This plate lies on top of the mesh in a coffee press filter. It backs the mesh as the filter is pushed down, lets the coffee through, and carries the spring ring that presses the mesh's edge on the glass.

Datum: the mesh's upper face.
- The mesh is flat to 41 mm radius, then slopes up at 40°.
- A 6 mm stud passes through the centre. A 10 mm hexagon nut presses on the plate round it, with up to 100 N.
- Beneath the mesh, coffee comes through windows between 13.3 and 38 mm radius.
- The spring is an open coil of 0.6 mm wire, 7.5 mm outside, bent to a ring of 75 turns. Its centre line lies at 44.75 mm radius and 6.6 mm height. In the glass it moves inward 1.2 mm. It is to be held at every turn.

Coffee pushes back with 33 N at peaks, at 97 °C. 100,000 a year.

Holding 75 turns one by one calls for 75 eyes, and piercing makes them all in one stroke. So this is a pressed dish of 0.6 mm stainless 304.

The eyes are 2.2 mm wide at 42.15 mm radius. They stand 2π × 42.15 / 75 = 3.53 mm apart and leave webs of 1.3 mm, about two sheet thicknesses. The brim that holds them slopes at only 18°, so the punches can come straight down. A steep wall lifts the brim from the floor into the coil, and also stiffens the edge.

The floor lies flat on the mesh. Three rings of 15 holes, 3.5, 5.5 and 6.5 mm wide, give 998 mm² and stay within the radius of the windows below. Round the 6.3 mm centre hole the metal is flat for the nut; then a ring bead 1.5 mm high stiffens the hub, where the push enters. Stiffness under the full lean is to be tested.

The model, in CadQuery:

```python
"""Spiral plate. The mesh's upper face, the brief's datum, lies at z = 3.1 (DISH_Z) here."""

from math import atan2, copysign, cos, degrees, radians, sin, tan
import cadquery as cq

BEAKER_D = 95  # the bore of a 1 litre press glass
SHEET = 0.6
TRIM = 3
HEAD_H = 1.8
COLLAR_H = 0.5
RIB_DEPTH = COLLAR_H
CROSS_Z = HEAD_H + RIB_DEPTH
CROSS_FLOOR = 43
CROSS_ANGLE = 40
MESH_T, MESH_Z = 0.2, CROSS_Z + SHEET
TURNS, COIL_D, WIRE = 75, 7.5, 0.6
SQUEEZE = 1.2  # a side: the glass takes so much off the filter as drawn
RING_R = BEAKER_D / 2 + SQUEEZE - MESH_T - COIL_D / 2
COIL_R = (COIL_D - WIRE) / 2
RING_Z = CROSS_Z + (RING_R - CROSS_FLOOR) * tan(radians(CROSS_ANGLE)) + (SHEET + MESH_T + COIL_D / 2) / cos(radians(CROSS_ANGLE))
DISH_Z = MESH_Z + MESH_T
DISH_D = 90
DISH_FLOOR = 39.2
DISH_ANGLE = 70
DISH_BEND = 2
BRIM_ANGLE = 18  # the brim is flat enough for its eyes to be pierced straight down
HOLES, HOLE_RINGS = 15, [(16, 3.5), (25.5, 5.5), (34.5, 6.5)]  # radius of the ring, size of its holes
EYE_D, EYE_R, EYE_TURN = 2.2, 42.15, 140  # an eye for each turn of the spring, so many degrees round the coil from its top; the wire lies at its outer side
BEAD_IN, BEAD_OUT, BEAD_H, HUB_HOLE = 6, 12.6, 1.8, 6.3  # a ring bead stiffens the flat hub


def ray(length, angle):
    return cq.Vector(length * cos(radians(angle)), length * sin(radians(angle)))


def bends(points, lift):
    """Start, middle and end of the arc at each inner corner, on the line that runs lift above the points."""
    arcs = []
    for before, corner, after in zip(points, points[1:], points[2:]):
        a = degrees(atan2(corner.y - before.y, corner.x - before.x))
        b = degrees(atan2(after.y - corner.y, after.x - corner.x))
        half = radians(b - a) / 2
        radius = DISH_BEND - copysign(lift, half)
        up = ray(1, (a + b) / 2 + 90)
        tip = corner + up * (lift / cos(half))
        reach = radius * tan(abs(half))
        middle = tip + up * copysign(radius * (1 / cos(half) - 1), half)
        arcs.append((tip - ray(reach, a), middle, tip + ray(reach, b)))
    return arcs


def dish_form():
    """The spiral plate as pressed, before it is trimmed and pierced. Its brim reaches into the coil."""
    eye = cq.Vector(RING_R, RING_Z) + ray(COIL_R, 90 + EYE_TURN) + ray(SHEET / 2, BRIM_ANGLE - 90)
    foot = cq.Vector(DISH_FLOOR, DISH_Z)
    gap, brim = eye - foot, ray(1, BRIM_ANGLE)
    knee = foot + ray((gap.x * brim.y - gap.y * brim.x) / sin(radians(BRIM_ANGLE - DISH_ANGLE)), DISH_ANGLE)
    rim = eye + ray((DISH_D / 2 - eye.x) / cos(radians(BRIM_ANGLE)) + TRIM, BRIM_ANGLE)
    bead = [
        cq.Vector(BEAD_IN, DISH_Z),
        cq.Vector((BEAD_IN + BEAD_OUT) / 2, DISH_Z + BEAD_H),
        cq.Vector(BEAD_OUT, DISH_Z),
    ]
    points = [cq.Vector(0, DISH_Z), *bead, foot, knee, rim]

    profile = cq.Workplane("XZ").moveTo(0, DISH_Z)
    for start, middle, end in bends(points, 0):
        profile = profile.lineTo(start.x, start.y).threePointArc(middle, end)
    top = rim + ray(SHEET, BRIM_ANGLE + 90)
    profile = profile.lineTo(rim.x, rim.y).lineTo(top.x, top.y)
    for start, middle, end in reversed(bends(points, SHEET)):
        profile = profile.lineTo(end.x, end.y).threePointArc(middle, start)
    return profile.lineTo(0, DISH_Z + SHEET).close().revolve(360, (0, 0), (0, 1))


def dish_holes():
    holes = cq.Workplane("XY").circle(HUB_HOLE / 2).extrude(RING_Z)
    for ring, (radius, d) in enumerate(HOLE_RINGS):
        holes = holes.add(
            cq.Workplane("XY")
            .polarArray(radius, ring % 2 / 2 * 360 / HOLES, 360, HOLES)
            .circle(d / 2)
            .extrude(RING_Z)
        )
    return holes.combine()


def eyes():
    return cq.Workplane("XY").polarArray(EYE_R, EYE_TURN / TURNS, 360, TURNS).circle(EYE_D / 2).extrude(RING_Z)


plate = (
    dish_form()
    .intersect(cq.Workplane("XY").circle(DISH_D / 2).extrude(RING_Z))
    .cut(dish_holes())
    .cut(eyes())
)

result = plate
```
